In a robot's elbow, a small motor drives the forearm's hollow reducer by a toothed belt. This part carries the motor. Datum: the reducer's axis, x towards the motor.
- Four M4 standoffs end at x = -36, y = ±21 and x = -46, y = ±8.
- Motor: 0.65 kg, 30 mm pilot, two M4 screws from behind, on a 46 mm circle at 135° and 315°. Its axis lies at x = 34.7 when the belt is taut, and must shift about 2 mm each way.
- The belt pulls up to 80 N, 8 mm in front of the part.
- A 15 mm cable bundle in a 20 mm tube runs along the datum axis, through the part's plane. The belt must come off past the part.
- The whole drive is pushed in between four corner bosses, which start at x = ±43, y = ±33 and have corners of 6 mm radius. Beyond them the room is x = -54 to 57, y = ±46; within y = ±26 it reaches x = -60.
- 400 a year.

Standoffs on one side and a motor on the other call for a flat plate. I cut it by laser from 5 mm S235, tap the two motor holes and zinc plate it. At 5 mm, the M4 threads have more than a diameter of hold.

The motor's pilot hole is 30.2 mm, at x = 34.7. The standoff screws stand in slots 4 mm longer than they are wide, so the whole plate slides to tension the belt. Its end lies at x = 54.5, and stays 0.5 mm clear of the room's limit at 57 when the plate is slid 2 mm outwards; an end at 55.5 would meet that limit after 1.5 mm. This leaves 1.5 mm of steel beside the outer motor thread, as much as an M4 nut has.

A window of 42 × 40 mm lets the cable tube through, and the belt can be drawn out by the same way. It leaves two bars with 32 mm of width together. The belt's pull acts 10.5 mm from the plate's middle: 840 N mm on 32 × 5²/6 = 133 mm³ is about 6 MPa, so the window costs nothing that matters.

The plate is 108 × 72 mm. Its corners are cut back at a slant, because a full rectangle would hit the bosses on the way in. With the plate slid 2 mm outwards, the slants still pass the bosses' round corners by about 2 mm.

The part in CadQuery (millimetres):

```python
"""Axis 4 motor plate."""

import math
import cadquery as cq

CLEAR = {3: 3.4, 4: 4.5, 5: 5.5, 6: 6.6, 8: 9, 12: 14}
MOTOR_40_PILOT = 30
MOTOR_40_SCREWS = (46, 2, 4, 45)  # a circle of screws: pcd, count, m, start
BELT_4 = (3, 56, 39, 26)  # HTD 3M: pitch, teeth, driven, driver
SLIDE = 4
STANDOFF_SPOTS = [(x, s * y) for s in (1, -1) for x, y in ((-36, 21), (-46, 8))]  # where the standoffs end
PLATE_4_T = 5
MOTOR_4_TURN = 90  # its plugs point across the belt
PLATE_4 = [(-53.5, 14, 4), (-34, 36, 8), (38, 36, 8), (54.5, 22, 5)]  # half of the outline; its +x end leaves room for the slide
BELT_WINDOW = (42, 40, 12, -7)  # the belt comes off through this window in the plate


def polar(radius, angle):
    return radius * math.cos(math.radians(angle)), radius * math.sin(math.radians(angle))


def ring(pcd, count, start, x=0, y=0):
    spots = [polar(pcd / 2, start + 360 * k / count) for k in range(count)]
    return [(x + u, y + v) for u, v in spots]


def pitch_r(pitch, teeth):
    return teeth * pitch / (2 * math.pi)


def centres(pitch, teeth, driven, driver):
    """The distance between the shafts at which the belt is taut."""
    r1, r2, c = pitch_r(pitch, driven), pitch_r(pitch, driver), teeth * pitch / 2
    for _ in range(20):
        a = math.asin((r1 - r2) / c)
        c = (teeth * pitch - r1 * (math.pi + 2 * a) - r2 * (math.pi - 2 * a)) / (2 * math.cos(a))
    return c


MOTOR_4_AT = centres(*BELT_4)


def rounded(w, h, r, x=0, y=0, thick=PLATE_4_T):
    return cq.Workplane("XY").center(x, y).rect(w, h).extrude(thick).edges("|Z").fillet(r)


def outline(points, thick):
    """A polygonal plate of (x, y, corner radius)."""
    plate = cq.Workplane("XY").polyline([p[:2] for p in points]).close().extrude(thick)
    for x, y, r in points:
        plate = plate.edges(cq.selectors.NearestToPointSelector((x, y, thick / 2))).fillet(r)
    return plate


def motor_plate(shape, pilot, screws, turn, at, spots, m):
    """A plate that carries a motor at x = at; its own screws stand in slots, to tension the belt."""
    pcd, count, screw_m, start = screws
    return (
        shape.faces(">Z").workplane(origin=(0, 0, 0))
        .pushPoints([(at, 0)]).hole(pilot + 0.2)
        .faces(">Z").workplane(origin=(0, 0, 0))
        .pushPoints(ring(pcd, count, start + turn, at)).hole(screw_m)
        .faces(">Z").workplane(origin=(0, 0, 0))
        .pushPoints(spots).slot2D(SLIDE + CLEAR[m], CLEAR[m]).cutThruAll()
    )


shape = outline([(x, -y, r) for x, y, r in PLATE_4] + PLATE_4[::-1], PLATE_4_T).cut(rounded(*BELT_WINDOW))

result = motor_plate(shape, MOTOR_40_PILOT, MOTOR_40_SCREWS, MOTOR_4_TURN, MOTOR_4_AT, STANDOFF_SPOTS, 4)
```
